If one pole of a two-pole DC breaker trips, the other must follow. This part joins their trip levers through the case walls.
- Measured along x from the first pole's middle, the levers have 2.55 mm holes at x 1.1 to 4.9 and x 18.9 to 22.7 mm. The holes lie 10.6 mm from the levers' common axis.
- A lever frees its latch after 6°. The first must do so before it has to free the second latch, because the trip devices are weak. The first pole's opening spring then does the rest.
- Freeing a latch takes up to 45 N mm (estimate).
- Between the levers it swings in wall slots 3.8 mm wide.
- The poles may differ by 1000 V.
- It must stay in place without fastening; the second pole is lowered over it.
- −25 to +60 °C, near arcs.
- 500,000 a year.

Lost motion is what this pin has to provide, and I get it from plain play. Its 2.4 mm ends have 0.15 mm in holes 3.8 mm long, so the pin can tilt by 0.15/3.8. Over the 17.8 mm between the levers that is 0.7 mm, or 3.8° at 10.6 mm radius. When the first lever lets go at 6°, the second has moved only about 2° and still holds.

Between the levers the pin is 3 mm thick. The two shoulders keep it from sliding out, with 0.2 mm of end play, and the bar clears the slots by 0.4 mm on each side.

45 N mm at 10.6 mm is 4.2 N. At the neck that gives 4.2 × 7 / 1.36 = 22 MPa, which glass-filled PBT carries easily. It also insulates the poles from each other, where metal would bridge them.

The pin is moulded lying in the parting face, so its round ends need no draft. Chamfers of 0.3 mm help the second lever on.

CAD program (build123d, mm):

```python
"""Trip pin. Both trip levers hold it alike. Their play is its lost motion: a release frees only its own pole, whose opening spring then trips the other."""

from contextlib import contextmanager
from build123d import *

DRAFT = 0.5
PLAY = 0.1
PITCH = 17.8
LEVER_X = (2.9, 4.9)
TRIP_PIN_D = 2.4
TRIP_BAR_D = 3
ARM_T = 2
HUB_X = ARM_T / 2 + PLAY


@contextmanager
def layer(start, end, mode=Mode.ADD, true_at=None, plane=Plane.YZ, angle=DRAFT):
    """Sketch on the plane, extruded from start to end; it narrows that way by the draft angle."""
    with BuildSketch(plane.offset(start), mode=Mode.PRIVATE) as profile:
        yield profile
    neutral = Plane(plane.offset(start if true_at is None else true_at).origin, z_dir=plane.z_dir * (end - start))
    solids = extrude(profile.sketch, end - start, mode=Mode.PRIVATE).solids()
    add([s.draft(s.faces() - s.faces().filter_by(plane), neutral, angle) if angle else s for s in solids], mode=mode)


def discs(diameter, *centres, mode=Mode.ADD):
    with Locations(*centres or [(0, 0)]):
        Circle(diameter / 2, mode=mode)


with BuildPart() as pin:
    with layer(HUB_X, PITCH + LEVER_X[1], angle=0):
        discs(TRIP_PIN_D)
    chamfer(edges().filter_by(GeomType.CIRCLE), 0.3)
    with layer(LEVER_X[1] + PLAY, PITCH + HUB_X - PLAY, angle=0):  # its shoulders lie between the two trip levers
        discs(TRIP_BAR_D)

result = pin.part
```
